There's an assembly window in the top of an actuator's aluminium block that has to be closed against dust and oil mist, and opened again now and then for service, without tools or loose screws.

The window is a slot with round ends, 12 mm long across the block, 4 wide and 12.5 deep, in a flat face. Take its centre as datum. Two lock nuts sit on the same face, 7.2 mm behind the centre and 6.75 mm to either side. They are 8 mm across flats, 9.24 across corners, and may stop at any angle. The block's front edge is 3.5 mm ahead of the centre. There is no air pressure behind the window, only knocks and wiping from outside. Quantity is 4,000 a year.

A push-in rubber plug needs no screw and comes out with a fingernail or a blunt blade. It is pressed in nitrile rubber because of the oil, and parted just under its head.

The plug follows the slot but is 0.5 mm larger both ways, 12.5 by 4.5 mm, so it grips by its own squeeze. It goes 3 mm deep, and a 0.5 mm chamfer at its end helps it in.

The head is 13.4 by 5.6 mm and 1.2 thick. It covers the slot's edge by 0.7 mm at the ends and 0.8 along the sides. Its top edge is rounded so that wiping doesn't lift it.

The lock nuts decide the corners. With a 2.2 mm corner radius the head clears a nut's corners by about 0.15 mm, whatever angle the nut is tightened to. At the front it stays 0.7 mm behind the block's edge.

The part in build123d (millimetres):

```python
"""Rubber cap."""

from build123d import *

LEAD_IN = 0.5
WINDOW_L = 12
WINDOW_W = 4
CAP_L, CAP_W, CAP_H, CAP_CORNER, CAP_PLUG_H, CAP_GRIP = 13.4, 5.6, 1.2, 2.2, 3, 0.5

with BuildPart() as cap:
    with BuildSketch():
        RectangleRounded(CAP_L, CAP_W, CAP_CORNER)
    extrude(amount=CAP_H)
    fillet(cap.edges().group_by(Axis.Z)[-1], LEAD_IN)
    with BuildSketch():  # the plug
        SlotOverall(WINDOW_L + CAP_GRIP, WINDOW_W + CAP_GRIP)
    extrude(amount=-CAP_PLUG_H)
    chamfer(cap.edges().group_by(Axis.Z)[0], LEAD_IN)

result = cap.part
```
